This part goes on the outside of a robot's shoulder, where eight M8 screws hold the arm's reducer to a cast aluminium cheek.

The outer face of the cheek is zero. The cheek is 14 mm thick and has a 26 mm bore on the joint's axis. Behind it lies the reducer's steel output, with a 26 mm bore in line and eight M8 threads on a 68 mm circle. The joint peaks at 400 N m, which friction between cheek and output must carry.

Two jobs, then. Protect the soft cheek from the screw heads, which are 13 mm across. And close the output's bore, since the reducer's grease would run out there. A fitter must still be able to reach an M6 socket screw on the axis, with a 10 mm head, and take it out through this part without disturbing the eight screws. 300 a year.

Friction of 0.15 on a 34 mm radius needs 400 / (8 x 0.15 x 0.034) = 9.8 kN a screw, and I want twice that. On bare aluminium, 20 kN under a 13 mm head over a 9 mm hole is 290 MPa, too much for the casting. Through 4 mm of steel it spreads to a circle of about 21 mm and falls to some 70 MPa. That circle sets the flange's 90 mm diameter.

A spigot of 26 mm, 20 mm long, passes the cheek and enters the output by 6 mm. An O-ring of 23.5 x 1.5 sits in a groove 2 mm from its end, so it seals in the output itself and not at the joint with the cheek.

The axis is bored 12.5 mm and tapped M14 x 1.5 for a bought screw plug, and the 10 mm head passes. It is all round about one axis, so I turn it from C45, then drill, tap and blacken it.

The model, in build123d:

```python
"""J2 output ring."""

import math
from typing import NamedTuple
from build123d import *

PITCH = {2.5: 0.45, 3: 0.5, 4: 0.7, 5: 0.8, 6: 1, 8: 1.25, 14: 1.5}  # ISO metric coarse; M14 is fine, for a screw plug
CLEAR = {2.5: 2.9, 3: 3.4, 4: 4.5, 5: 5.5, 6: 6.6, 8: 9, 10: 11}  # ISO 273, medium


def sign(axis):
    return 1 if axis[0] == "+" else -1


def point(axis, at, spot=(0, 0)):
    return Vector({"X": (at, *spot), "Y": (spot[0], at, spot[1]), "Z": (*spot, at)}[axis[-1]])


def toward(axis, at, spot=(0, 0)):
    """A place whose z looks along that axis."""
    return Plane(point(axis, at, spot), point(axis, 0, (1, 0)), point(axis, sign(axis))).location


def ring(pcd, count, start=0, centre=(0, 0)):
    return polar(pcd / 2, [start + 360 * k / count for k in range(count)], centre)


def polar(radius, angles, centre=(0, 0)):
    return [(centre[0] + radius * math.cos(math.radians(a)), centre[1] + radius * math.sin(math.radians(a))) for a in angles]


def turned(*outline):
    """A body of revolution about z, from its outline in radius and height."""
    with BuildPart() as part:
        with BuildSketch(Plane.XZ):
            with BuildLine():
                Polyline(*outline, close=True)
            make_face()
        revolve(axis=Axis.Z)
    return part.part


def eased(*outline, lead=0.5):
    """The outline, which runs anticlockwise, with a chamfer at each square outside corner off the axis."""
    points = []
    for a, b, c in zip(outline[-1:] + outline[:-1], outline, outline[1:] + outline[:1]):
        u, v = Vector(b) - Vector(a), Vector(c) - Vector(b)
        sharp = b[0] and u.normalized().cross(v.normalized()).Z > 0.99 and min(u.length, v.length) > 2 * lead
        points += [tuple(Vector(b) - u.normalized() * lead)[:2], tuple(Vector(b) + v.normalized() * lead)[:2]] if sharp else [b]
    return points


class Holes(NamedTuple):
    """Drilled, tapped or reamed holes. With a head, "at" is the seat of a counterbore that is cleared "sunk" high."""

    axis: str
    at: float
    spots: list
    d: float
    depth: float
    how: str = "drill"
    head: float = 0
    sunk: float = 0

    def places(self, lift=0):
        return [toward(self.axis, self.at + sign(self.axis) * lift, spot) for spot in self.spots]

    @property
    def core(self):
        return {"drill": self.d, "ream": self.d - 0.2}.get(self.how) or round(self.d - PITCH[self.d], 1)

    @property
    def drilled(self):
        return self.depth + {"drill": 0, "ream": 1}.get(self.how, 2.5 * PITCH.get(self.d, 0))

    def cutters(self):
        top = [(self.head / 2, self.sunk), (self.head / 2, 0), (self.d / 2, 0)] if self.head else [(self.d / 2, self.sunk)]
        pilot = [(self.core / 2, -self.depth), (self.core / 2, -self.drilled)] if self.how != "drill" else []
        hole = turned((0, self.sunk), *top, (self.d / 2, -self.depth), *pilot, (0, -self.drilled))
        return [place * hole for place in self.places()]


def tapped(axis, at, spots, m, depth, sunk=0):
    return Holes(axis, at, spots, m, depth, "tap", 0, sunk)


def clear(axis, at, spots, m, depth, head=0, sunk=0):
    return Holes(axis, at, spots, CLEAR[m], depth, "drill", head, sunk)


class Pocket(NamedTuple):
    """A milled floor: all between floor and top is cleared within the box, round a spigot if there is one."""

    axis: str
    floor: float
    top: float
    box: tuple = (-300, 300, -300, 700)
    corner: float = 8
    spigot: float = 0

    def cutters(self):
        cutter = slab(self.axis[1], self.floor, self.top, *self.box, self.corner)
        return [cutter - span(self.axis[1], -900, 900, self.spigot / 2) if self.spigot else cutter]


def machine(*features, tilt=0):
    """Cuts the features from the part that is being built; tilt: the angle about x at which it lies for them."""
    add([Rot(-tilt, 0, 0) * cutter for feature in features for cutter in feature.cutters()], mode=Mode.SUBTRACT)


class Reducer(NamedTuple):
    """A closed strain wave reducer. z = 0 is the flange's lower face; the output looks up."""

    name: str
    ratio: int
    od: float
    flange: float
    pcd: float
    count: int
    screw: int
    body: float
    depth: float
    out_z: float
    out_d: float
    out_pcd: float
    out_count: int
    out_screw: int
    pin: int
    pin_pcd: float
    shaft: float
    bore: float
    in_z: float
    in_d: float
    in_pcd: float
    in_screw: int
    tip: float
    grams: tuple

    @property
    def floor(self):
        """Where the output begins inside the housing."""
        return 2 if self.tip > 0 else self.flange + 2

    @property
    def in_holes(self):
        return ring(self.in_pcd, 6 if self.depth else 4)

    def holes(self, centre=(0, 0)):
        return ring(self.pcd, self.count, 180 / self.count, centre)

    def out_holes(self, centre=(0, 0)):
        return ring(self.out_pcd, self.out_count, 180 / self.out_count, centre)

    def pin_hole(self, axis, at, depth, centre=(0, 0)):
        """In a link, for the dowel that clocks it on the output."""
        return Holes(axis, at, ring(self.pin_pcd, 1, 0, centre), self.pin, depth, "ream")

    def pin_slot(self, axis, at):
        """The same as a slot that points to the axis, so that dowel and pilot go in together."""
        r, half, depth = self.pin_pcd / 2, self.pin / 2, DOWELS[self.pin] / 2 + 1
        return Pocket(axis, at - sign(axis) * depth, at, (r - half - SLOT_PLAY, r + half + SLOT_PLAY, -half, half), half - 0.4)


J2_GEAR = Reducer("high-torque cup unit 32, 120 to 1, 178 N m, for a 19 mm motor shaft", 120, 138, 12, 125, 12, 6, 113, 0, 45, 96, 68, 8, 8, 6, 68, 50, 19, -4, 50, 96, 5, -16, (1900, 1000, 300))
DOWELS = {3: 10, 4: 10, 6: 16}  # ISO 2338: the length of each size
SLOT_PLAY = 1  # of a dowel that only clocks, either way along its slot
FIT = 0.04
SQUEEZED = 0.75
J2_RING = (90, 4, 26, 20)
J2_SPIGOT_ORING, J2_SPIGOT_GROOVE = (23.5, 1.5), (2, 2)  # shuts the grease in at the output's bore; groove: from the spigot's end, width
J2_PLUG = (14, 12, 19, 3)


def across(y):
    """A side view, in x and z, at that y."""
    return Plane.XZ.offset(-y)


def along(x):
    """An end view, in y and z, at that x."""
    return Plane.YZ.offset(x)


def level(z):
    """A plan view at that height."""
    return Plane.XY.offset(z)


def span(axis, a, b, radius, centre=(0, 0), taper=0):
    """A cylinder from a to b along X, Y or Z, or a cone that narrows toward b."""
    plane = Plane(point(axis, a, centre), z_dir=point(axis, b - a))
    return Solid.make_cone(radius, radius - taper * abs(b - a), abs(b - a), plane) if taper else Solid.make_cylinder(radius, abs(b - a), plane)


def slab(axis, a, b, u0, u1, v0, v1, radius, taper=0):
    """A block from a to b along X, Y or Z with the edges along that axis rounded; with taper it narrows toward b."""
    plane, less = {"X": along, "Y": across, "Z": level}[axis], taper * abs(b - a)
    with BuildPart() as part:
        for at, inset in [(a, 0), (b, less)] if taper else [(a, 0)]:
            with BuildSketch(plane(at)):
                with Locations(((u0 + u1) / 2, (v0 + v1) / 2)):
                    RectangleRounded(abs(u1 - u0) - 2 * inset, abs(v1 - v0) - 2 * inset, radius - inset)
        loft(ruled=True) if taper else extrude(amount=(a - b) if axis == "Y" else (b - a))
    return part.part


J2_RING_THREAD = tapped("+Z", J2_RING[1], [(0, 0)], J2_PLUG[0], J2_PLUG[1] + 3)


def j2_ring_outline():
    (outside, thickness, spigot, length), bore = J2_RING, J2_RING_THREAD.core / 2
    return eased((bore, -length), ((spigot - FIT) / 2, -length), ((spigot - FIT) / 2, 0), (outside / 2, 0), (outside / 2, thickness), (bore, thickness))


J2_RING_HOLES = clear("+Z", J2_RING[1], J2_GEAR.out_holes(), 8, J2_RING[1] + 1)
J2_RING_GROOVE = (J2_RING[2] - 2 * SQUEEZED * J2_SPIGOT_ORING[1], *J2_SPIGOT_GROOVE)  # root, from the spigot's end, width

root, land, width = J2_RING_GROOVE
with BuildPart() as part:
    add(turned(*j2_ring_outline()))
    with BuildSketch(level(land - J2_RING[3])):
        Circle(J2_RING[2] / 2)
        Circle(root / 2, mode=Mode.SUBTRACT)
    extrude(amount=width, mode=Mode.SUBTRACT)
    machine(J2_RING_HOLES, J2_RING_THREAD)

result = part.part
```
